A padded talking fur ball has a hard core in two halves, and this is the rear one. In mm: x across, y backwards from the parting, z up from the floor.

- Front half: outline 80 wide, z 12 to 77; lip 0.9 thick, 1.5 high, set 1.1 in. Screws x ±22, z 62; x ±15, z 20.
- Hanging ribbon, 10 x 0.5, at the crown near y 19; the fur's backing is at z 87 there. Snatch: 70 N upward.
- Speaker 20 across, facing back, at z 56.5; its cover screws on at x ±15.5, y 22.1.
- Vibration motor 10 x 3 at x 25.5, z 48.5.
- Port board, 32 x 13, at z 36, rear face y 32, screws x ±12.8. Socket 8.94 x 3.26 at x −4.9, key stem 3.5 across at x 6.5, light at x −7, z 40.6.
- Port surround, 31 x 19, clamps cloth at y 40; screws z 36 ± 6.4.
- Chassis wings, 70.8 over both and 2 thick, underside z 31, to y 9.
- Loom from port, speaker and motor to the chassis: twelve wires 0.6 across, bundled three high and four deep, past x 13, y 5, z 68.
- Screws: 2 mm self-tapping, heads 3.8 across; 8 long between the halves, 6 long elsewhere.

150,000 a year; the large mould has no side movements.

The 70 N snatch sets the crown. A bar 4 across spans 12 between two posts, which leaves the ribbon 1 mm a side. Spread over the ribbon, the load bends it with 122 N·mm, or 20 MPa, about half of what ABS stands.

The shell is injection moulded in ABS with 2 mm walls and a straight pull along y. A tapered finger of the mould's core forms the front of the bar, so no slide is needed. The runners under the posts have tops that slope at 3°, where the mould's halves close on each other.

A turret, 36.6 x 20.6 at its face, carries the port out to y 40 and gives the surround a flat land to clamp cloth on. The speaker sits in a 20.4 bore behind 19 holes of 2.2. The motor lies in a 10.2 pocket on crossed ribs, with a notch for its leads. A forked rib under the crown holds wiring clear of the rim.

The model, in FreeCAD:

```python
"""Rear shell."""

import math
import FreeCAD as App
import Part
from FreeCAD import Vector

REAR = 1  # the halves part on y = 0
DRAFT, PIN_DRAFT, LEAD_IN = 1, 0.6, 0.3
SHUT_OFF = 3  # the lean of faces along which a mould's halves close on each other
WITHIN, BEYOND = 12, 50  # distances from the parting: well inside the core, and clear of the coat
CORE = {"half": 40, "mid": 39, "up": (38, 2.3), "down": (27, 2.6), REAR: (38, 2.4, 4)}
RING_SQUEEZED = 1
FLOOR = 1.5
BAR_D, BAR_SPAN, BAR_Y, BAR_Z = 4, 12, 19.2, 80.5
POST_D, POST_W, RUNNER_TOP, RUNNER_FOOT = 6, 2, 77.2, 69
RUNNER_RISE = (BAR_Y + POST_D / 2) * math.tan(math.radians(SHUT_OFF))  # the mould parts along the runners' tops, and passes under the bar
WALL, RIB, TONGUE_H, TONGUE_T, TONGUE_PLAY = 2, 1.2, 1.5, 0.9, 0.15
CLEAR_D = 2.4
PILOT_D = 1.5
PILOT_DEEP = 6.2
BOSS_D = 4.4
BOSS_RIB = 10
WELL_D = 4.4
WELL_FLOOR = 2.5
SHELL_SCREWS = [(-22, 62), (22, 62), (-15, 20), (15, 20)]
RAIL_X, RAIL_DEEP, RAIL_PLAY, RAIL_LEAD = 32.5, 9, 0.2, 0.6  # the rails guide the chassis wings in
FORK_X, FORK_Y, FORK_Z, FORK_H, FORK_SLOT = 13, 5, 68, 10, 2  # a fork under the rear crown keeps the loom's slack off the rim and the bosses
CARRIER = (58, 38, 2)
CARRIER_Z = 31
WING_X = 35.4
BOARD_T = 1
PORT_BOARD_Y = 31
PORT_HOLES = [(-12.8, 0), (12.8, 0)]
PORT_Z = 36
PORT_LAND = 40
PORT_SCREWS = [(0, -6.4), (0, 6.4)]
PORT_BOSS_H = 5.2
TURRET = (36.6, 20.6)
TURRET_R = 6
USB_X, USB, USB_R = -4.9, (8.94, 3.26, 9.25), 1.3  # USB Type-C receptacle
USB_WINDOW = (USB[0] + 0.3, USB[1] + 0.3)
KEY_X = 6.5
KEY_STEM = 3.5
LIGHT_AT, LIGHT_D = (-7, 4.6), 1.2
SPEAKER_Z = 56.5
SPEAKER_SEAT = 25
SPEAKER_RIM = 1
SEAT_D, SEAT_BORE, SEAT_OPEN, SEAT_H = 23.4, 20.4, 17, 2.3
GRILLE_HOLE, GRILLE_PITCH = 2.2, 3.4
GRILLE = [((i + j / 2) * GRILLE_PITCH, SPEAKER_Z + j * GRILLE_PITCH * math.sin(math.pi / 3)) for i in range(-2, 3) for j in range(-2, 3) if abs(i + j) < 3]
MESH_T = 0.3
SPEAKER_Y = SPEAKER_SEAT - MESH_T - RING_SQUEEZED
CUP_SPIGOT = 0.6
CUP_EAR_X = 15.5
CUP_Y = SPEAKER_Y - SPEAKER_RIM - CUP_SPIGOT
MOTOR_H = 3
MOTOR_AT, MOTOR_SEAT, MOTOR_POCKET, MOTOR_NOTCH = (25.5, 48.5), 21, 10.2, (5, 4)


def pins(spots, d, y0, y1, draft=DRAFT, turn=0):
    """Round bosses or holes along y at the spots (x, z): d across at y0, growing by the draft toward y1; turn swings the seam about y."""
    long, way = abs(y1 - y0), Vector(0, math.copysign(1, y1 - y0), 0)
    if not draft:
        return [Part.makeCylinder(d / 2, long, Vector(x, y0, z), way) for x, z in spots]
    wide = d / 2 + long * math.tan(math.radians(draft))
    cones = [Part.makeCone(d / 2, wide, long, Vector(x, y0, z), way) for x, z in spots]
    if turn:
        cones = [cone.rotated(Vector(x, 0, z), Vector(0, 1, 0), turn) for cone, (x, z) in zip(cones, spots)]
    return cones


def bores(spots, d, floor, mouth, draft=DRAFT, turn=0):
    """Blind holes along y, like pins, with a lead-in chamfer at the mouth."""
    start = mouth - math.copysign(LEAD_IN, mouth - floor)
    wide = d + 2 * abs(start - floor) * math.tan(math.radians(draft))
    return [hole.fuse(cone) for hole, cone in zip(pins(spots, d, floor, start, draft, turn), pins(spots, wide, start, mouth, 45, turn))]


def outline(x, y, z, wide, high, r=0):
    """A rectangle across the ball at y, centred on (x, z), r the corner radius."""
    a, b = wide / 2 - r, high / 2 - r
    hands = [(1, 1), (-1, 1), (-1, -1), (1, -1)]
    if not r:
        corners = [Vector(x + i * a, y, z + j * b) for i, j in hands]
        return Part.makePolygon(corners + corners[:1])
    corners = []
    for n, (i, j) in enumerate(hands):
        turns = [math.radians(90 * n + t) for t in (0, 45, 90)]
        corners.append([Vector(x + i * a + r * math.cos(t), y, z + j * b + r * math.sin(t)) for t in turns])
    edges = []
    for corner, following in zip(corners, corners[1:] + corners[:1]):
        edges.append(Part.Arc(*corner).toShape())
        edges.append(Part.LineSegment(corner[2], following[0]).toShape())
    return Part.Wire(edges)


def bars(spots, size, y0, y1, draft=DRAFT, r=0):
    """Ribs, pockets or slots along y, like pins: size is (wide, high) at y0, r the corner radius."""
    more = abs(y1 - y0) * math.tan(math.radians(draft))
    wide, high = size
    return [
        Part.makeLoft([outline(x, y0, z, wide, high, r), outline(x, y1, z, wide + 2 * more, high + 2 * more, r + more if r else 0)], True, True)
        for x, z in spots
    ]


def reach(a, b, fullness, angle):
    """The radius of an oval with the half axes a and b; fullness 2 is an ellipse."""
    return (abs(math.cos(angle) / a) ** fullness + abs(math.sin(angle) / b) ** fullness) ** (-1 / fullness)


def girth(shape, inset, turn):
    high, fullness = shape["up" if math.sin(turn) > 0 else "down"]
    return reach(shape["half"] - inset, high - inset, fullness, turn)


def spline(points, start, end):
    """A cubic spline through the points at the parameters 0, 1, 2..., with the end tangents' full lengths."""
    last = len(points) - 1
    poles = [points[0], points[0] + start * (1 / 3)] + points[1:-1] + [points[-1] - end * (1 / 3), points[-1]]
    for _ in range(50):  # the poles settle to where the curve meets every point
        for i in range(1, last):
            before = 1 / 4 if i == 1 else 1 / 6
            after = 1 / 4 if i == last - 1 else 1 / 6
            poles[i + 1] = (points[i] - poles[i] * before - poles[i + 2] * after) * (1 / (1 - before - after))
    curve = Part.BSplineCurve()
    curve.buildFromPolesMultsKnots(poles, [4] + [1] * (last - 1) + [4], [float(k) for k in range(last + 1)], False, 3)
    return curve.toShape()


def section(shape, inset, y=0, share=1, rise=0):
    """The outline across a ball, as a share of its widest one."""
    turns = [math.radians(a) for a in range(-90, 270, 15)]
    points = [Vector(share * girth(shape, inset, t) * math.cos(t), y, shape["mid"] + rise + share * girth(shape, inset, t) * math.sin(t)) for t in turns]
    long = (points[1] - points[0]).Length
    return Part.Wire([spline(half, Vector(way * long, 0, 0), Vector(-way * long, 0, 0)) for half, way in ((points[:13], 1), (points[12:] + points[:1], -1))])


def dome(shape, side, inset=0):
    """Half a ball, lofted from the parting to its pole; it leans in from the parting by the draft."""
    deep, fullness, rise = shape[side]
    rings = []
    for step in range(13):
        lat = math.radians(step * 7.25)
        share, out = (reach(1, 1, fullness, lat) * f(lat) for f in (math.cos, math.sin))
        rings.append(section(shape, inset, side * (deep - inset) * out, share * (1 - 1.5 * math.radians(DRAFT) * out), rise * out**2))
    return Part.makeLoft(rings, True, False, False, 8)


def add_rails(room, side):
    """Leaves a slotted channel for a chassis wing on each flank of a shell's room."""
    middle, wide = CARRIER_Z + CARRIER[2] / 2, CORE["half"] - RAIL_X + 1
    flanks = [(hand * (RAIL_X + wide / 2), middle) for hand in (-1, 1)]
    room = room.cut(bars(flanks, (wide, CARRIER[2] + 2 * (RIB + RAIL_PLAY)), side * WALL, side * BEYOND, PIN_DRAFT))
    slot = (2 * (WING_X + RAIL_PLAY), CARRIER[2] + RAIL_PLAY)
    room = room.fuse(bars([(0, middle)], slot, side * (RAIL_DEEP + RAIL_PLAY), side, PIN_DRAFT))
    return room.fuse(bars([(0, middle)], slot, side * (WALL + RAIL_LEAD), side * WALL, 45))  # lead-in


def rail_cores(side):
    """Behind its slot, each channel is cored from outside."""
    wide = CORE["half"] - RAIL_X
    flanks = [(hand * (RAIL_X + FLOOR + wide / 2), CARRIER_Z + CARRIER[2] / 2) for hand in (-1, 1)]
    return bars(flanks, (wide, CARRIER[2]), side * (RAIL_DEEP + RAIL_PLAY + FLOOR), side * BEYOND, PIN_DRAFT)


def boss_ribs(side):
    """A rib from each of the four screw bosses to the wall above or below it."""
    return bars([(x, z + math.copysign(BOSS_RIB / 2 + PILOT_D, z - CORE["mid"])) for x, z in SHELL_SCREWS], (RIB, BOSS_RIB), side * WALL, side * BEYOND, PIN_DRAFT)


def rear_outside():
    post_x = BAR_SPAN / 2 + POST_W / 2
    outside = dome(CORE, REAR)
    outside = outside.fuse(bars([(0, PORT_Z)], TURRET, PORT_LAND, WITHIN, r=TURRET_R))
    for x in (-post_x, post_x):  # two runners carry the loop's bar above the crown
        ends = []
        for y, wide, top, foot in ((0, POST_W + 0.6, RUNNER_TOP, CORE["mid"] + CORE["up"][0] - WALL), (BAR_Y + POST_D / 2, POST_W, RUNNER_TOP + RUNNER_RISE, RUNNER_FOOT)):
            ends.append(outline(x, y, (top + foot) / 2, wide, top - foot))
        outside = outside.fuse(Part.makeLoft(ends, True, True))
    thick = POST_W - 0.1
    for x in (-post_x - thick / 2, post_x - thick / 2):
        post = Part.makeCylinder(POST_D / 2, thick, Vector(x, BAR_Y, BAR_Z), Vector(1, 0, 0))
        post = post.fuse(Part.makeBox(thick, POST_D - 1, POST_D, Vector(x, BAR_Y - (POST_D - 1) / 2, BAR_Z - POST_D)))
        outside = outside.fuse(post.removeSplitter())
    outside = outside.fuse(Part.makeCylinder(BAR_D / 2, 2 * post_x, Vector(-post_x, BAR_Y, BAR_Z), Vector(1, 0, 0)))
    outside = outside.removeSplitter()
    outside = outside.cut(pins(SHELL_SCREWS, WELL_D, WELL_FLOOR, BEYOND))
    outside = outside.cut(pins(SHELL_SCREWS, CLEAR_D, 0, WELL_FLOOR))
    outside = outside.cut(rail_cores(REAR))
    outside = outside.cut(pins(GRILLE, GRILLE_HOLE, SPEAKER_SEAT + 1, BEYOND, PIN_DRAFT))
    inner = PORT_LAND - WALL
    outside = outside.cut(bars([(USB_X, PORT_Z)], USB_WINDOW, inner, PORT_LAND, r=USB_R))
    outside = outside.cut(pins([(KEY_X, PORT_Z)], KEY_STEM + 0.6, inner, PORT_LAND))
    outside = outside.cut(pins([(LIGHT_AT[0], PORT_Z + LIGHT_AT[1])], LIGHT_D + 0.2, inner, PORT_LAND, 0))
    return outside.cut(bores([(x, PORT_Z - y) for x, y in PORT_SCREWS], PILOT_D, PORT_LAND - PORT_BOSS_H, PORT_LAND, PIN_DRAFT))


def rear_room():
    inner, speaker = PORT_LAND - WALL, [(0, SPEAKER_Z)]
    port_bosses, cup_bosses = [(x, PORT_Z - y) for x, y in PORT_HOLES], [(-CUP_EAR_X, SPEAKER_Z), (CUP_EAR_X, SPEAKER_Z)]
    hollow = dome(CORE, REAR, WALL)
    rebate = Part.Face(section(CORE, WALL - TONGUE_T - TONGUE_PLAY)).extrude(Vector(0, TONGUE_H + 0.2, 0))  # rebate for the tongue
    room = hollow.fuse(rebate).removeSplitter()
    room = room.fuse(bars([(0, PORT_Z)], [v - 2 * WALL + 0.4 for v in TURRET], inner, WITHIN, r=TURRET_R - WALL)).removeSplitter()
    for (x, y), turn in zip(PORT_SCREWS, (0, 180)):  # each seam lies in the turret's wall
        room = room.cut(pins([(x, PORT_Z - y)], BOSS_D + 0.4, PORT_LAND - PORT_BOSS_H, inner + 1, turn=turn))
    room = room.cut(pins(port_bosses, BOSS_D, PORT_BOARD_Y + BOARD_T, inner + 1))
    room = room.fuse(bores(port_bosses, PILOT_D, PORT_BOARD_Y + BOARD_T + PILOT_DEEP, PORT_BOARD_Y + BOARD_T, PIN_DRAFT))
    room = room.cut(pins(SHELL_SCREWS, WELL_D + 2 * RIB, 0, BEYOND))
    room = room.cut(boss_ribs(REAR))
    room = room.cut(pins(speaker, SEAT_D, SPEAKER_SEAT - SEAT_H, BEYOND, PIN_DRAFT))
    room = room.fuse(bores(speaker, SEAT_BORE, SPEAKER_SEAT, SPEAKER_SEAT - SEAT_H))
    room = room.fuse(pins(speaker, SEAT_OPEN, PORT_LAND, SPEAKER_SEAT, PIN_DRAFT)[0].common(hollow))
    room = room.cut(pins(cup_bosses, BOSS_D, CUP_Y, BEYOND))
    room = room.fuse(bores(cup_bosses, PILOT_D, CUP_Y + PILOT_DEEP + 2.5, CUP_Y, PIN_DRAFT))
    room = room.cut(pins([MOTOR_AT], MOTOR_POCKET + 2 * RIB, MOTOR_SEAT - MOTOR_H, BEYOND))
    room = room.fuse(pins([MOTOR_AT], MOTOR_POCKET - 1, BEYOND, MOTOR_SEAT)[0].common(hollow))
    room = room.cut([rib for size in ((MOTOR_POCKET + 1, RIB), (RIB, MOTOR_POCKET + 1)) for rib in bars([MOTOR_AT], size, MOTOR_SEAT, BEYOND, PIN_DRAFT)])
    room = room.fuse(bores([MOTOR_AT], MOTOR_POCKET, MOTOR_SEAT, MOTOR_SEAT - MOTOR_H, turn=90))  # the seam lies in the notch
    room = room.fuse(bars([(MOTOR_AT[0] - MOTOR_POCKET / 2, MOTOR_AT[1])], MOTOR_NOTCH, MOTOR_SEAT, MOTOR_SEAT - MOTOR_H))  # notch for the motor's leads
    room = room.cut(bars([(FORK_X, FORK_Z + FORK_H / 2 - 1.5 * FORK_SLOT)], (RIB, FORK_H), WALL, BEYOND, PIN_DRAFT))
    room = room.fuse(bars([(FORK_X, FORK_Z)], (2 * RIB, FORK_SLOT), FORK_Y + 2, 0, PIN_DRAFT))
    room = room.fuse(bars([(FORK_X, FORK_Z)], (2 * RIB, FORK_SLOT), WALL + RAIL_LEAD, WALL, 45))  # lead-in
    return add_rails(room, REAR).removeSplitter()


shell = rear_outside().cut(rear_room())

result = shell.removeSplitter()
Part.show(result)
```
